Please design the plate that closes the underside of a bench instrument weighing 4.3 kg. Take the middle of the width as x 0, with y running rearward. The side walls have inward flanges with M3 nuts at (±129, -135), (±129, -45) and (±129, 50); after welding these can be half a millimetre out of place. The four outer nuts also hold rubber feet, 12 mm across, under the plate. The middle pair must earth it, through toothed washers of 6 mm. The plate has to fit within x ±140 and between front and rear walls at y -161.5 and 65.5. About 12 W of heat is released above its middle, and air must come in from below. The bench may be wet and is wiped with ethanol. We build 600 instruments a year.

This is a flat plate, 280 by 226 by 1.52 mm, laser cut from galvanised sheet. The zinc protects it on a wet bench and still conducts, so the toothed washers on the middle screws can earth it; paint would have to be masked there.

The plate leaves 0.5 mm to the front and rear walls. Its six holes are 4.2 mm for M3 screws, which gives 0.6 mm of float each way and covers the scatter of the welded nuts. Feet and washers are wide enough to bridge them.

Air enters through two rows of nine slots, 30 by 3 mm, at 8 mm pitch around the middle. Together they open about 1,580 mm². The 5 mm webs between them keep the plate stiff, and the weight passes through the feet straight into the flanges, about 11 N at each. Corners have a 2 mm radius.

CAD program (CadQuery, mm):

```python
"""Base."""

import cadquery as cq

CASE_W = 280
SHEET = 1.52
FOOT_X, FOOT_YS, BASE_SCREW_Y = 129, (-135, 50), -45
BASE_YS, BASE_HOLE = (-161, 65), 4.2  # wide holes take up the welded case's scatter
VENT_L, VENT_W, VENT_PITCH, VENTS = 30, 3, 8, 9
BASE_VENTS = [(-20, 0), (40, 0)]

holes = [(s * FOOT_X, y) for s in (-1, 1) for y in (*FOOT_YS, BASE_SCREW_Y)]
vents = [(x, y + (i - (VENTS - 1) / 2) * VENT_PITCH) for x, y in BASE_VENTS for i in range(VENTS)]

base = (
    cq.Workplane("XY")
    .moveTo(0, sum(BASE_YS) / 2)
    .rect(CASE_W, BASE_YS[1] - BASE_YS[0])
    .extrude(SHEET)
    .edges("|Z")
    .fillet(2)
)
base = base.pushPoints(holes).circle(BASE_HOLE / 2).cutThruAll()
base = base.pushPoints(vents).slot2D(VENT_L, VENT_W).cutThruAll()

result = base
```
